This jaw grips the end of an HTD 5M belt, 25 mm wide, by its teeth and presses the belt's back against a flat plate above. The belt measures 1.74 mm from its back to the land between the teeth, and pulls up to 1,665 N. The jaw hangs from the plate in a channel 36 mm wide and 10 mm deep; with the jaw's centre as datum and x across the belt, M3 screws of class 12.9, tightened to 2 N m, come down through the plate at (±14.5, ±10.5). At one end of the belt two 4 mm dowels at x = ±8 stand 4 mm out of the channel's floor and take the pull; at the other the screws' friction alone does. 800 a year.

The grip should come from the teeth, with just enough squeeze to keep them seated. Six grooves share the pull at 278 N each and make the jaw 30 mm long. It is milled from 6061 flat bar; a ball mill sweeps the grooves, then the jaw is tumbled and anodised.

Ribs along both sides rise to 9 mm and meet the plate. The belt's bed lies at 7.46 mm, so 1.54 mm is left for 1.74 mm of belt. The squeeze is always 0.2 mm, however hard the screws are turned.

At 35.5 mm wide the jaw clears the channel by 0.25 mm a side. The M3 threads run through a 5 mm floor, outside the belt's edges.

Slip-fit holes from below take the dowels. Between the chamfers 2.2 mm of dowel bears, so 833 N gives 95 MPa. At the other end these holes stay empty; four screws at 3.3 kN and 0.2 friction hold 2,600 N.

The model, in CadQuery:

```python
"""Belt jaw. Hangs in the block's channel; four screws draw its HTD 5M grooves up onto the belt's teeth until its ribs meet the plate."""

import cadquery as cq

REAM_STOCK, REAM_RUN_OUT = 0.2, 1
EDGE = 0.4  # broken edges
EASY = 0.02
DOWEL = 4
BELT_PITCH = 5
BELT_W = 25
BELT_BACK, BELT_LAND = 1.17, 0.57  # from the pitch line to the back and to the land between the teeth
GROOVE_W = 3.25
GROOVE_DEEP = 2.2
JAW_SCREW_X, JAW_SCREW_Y = 14.5, 10.5
JAW_W, JAW_T, JAW_FLOOR, JAW_RIB, JAW_GROOVES = 35.5, 9, 5, 1.5, 6
JAW_SQUEEZE = 0.2  # the screws draw the jaw this far into the belt
JAW_DOWEL_X, JAW_DOWEL_DEEP = 8, 3.5  # at one end of the belt two dowels take the pull
JAW_BED = JAW_T - BELT_BACK - BELT_LAND + JAW_SQUEEZE
ON_FLOOR = (True, True, False)

JAW_L = JAW_GROOVES * BELT_PITCH
JAW_DOWELS = [(-JAW_DOWEL_X, 0), (JAW_DOWEL_X, 0)]


def reamed_holes(body, points, d, depth):
    body = (
        body.faces("<Z")
        .workplane(origin=(0, 0, 0))
        .pushPoints(points)
        .cskHole(d, d + 2 * EDGE, 90, depth)
    )
    return (
        body.faces("<Z")
        .workplane(origin=(0, 0, 0))
        .pushPoints(points)
        .hole(round(d) - REAM_STOCK, depth + REAM_RUN_OUT)
    )


jaw = (
    cq.Workplane("XY")
    .box(JAW_W, JAW_L, JAW_FLOOR, centered=ON_FLOOR)
    .faces(">Z")
    .workplane()
    .rect(2 * JAW_SCREW_X, 2 * JAW_SCREW_Y, forConstruction=True)
    .vertices()
    .hole(3)  # M3
)

ribs = (
    cq.Workplane("XY")
    .rarray(JAW_W - JAW_RIB, 1, 2, 1)
    .box(JAW_RIB, JAW_L, JAW_T, centered=ON_FLOOR)
)

grooves = (
    cq.Workplane("YZ", origin=(0, 0, JAW_BED))
    .rarray(BELT_PITCH, 1, JAW_GROOVES, 1)
    .slot2D(2 * GROOVE_DEEP, GROOVE_W, 90)
    .extrude(BELT_W / 2, both=True)
)
bed = cq.Workplane("XY").box(BELT_W, JAW_L, JAW_BED, centered=ON_FLOOR).cut(grooves)

jaw = jaw.union(ribs).union(bed)
jaw = reamed_holes(jaw, JAW_DOWELS, DOWEL + EASY, JAW_DOWEL_DEEP)

result = jaw
```
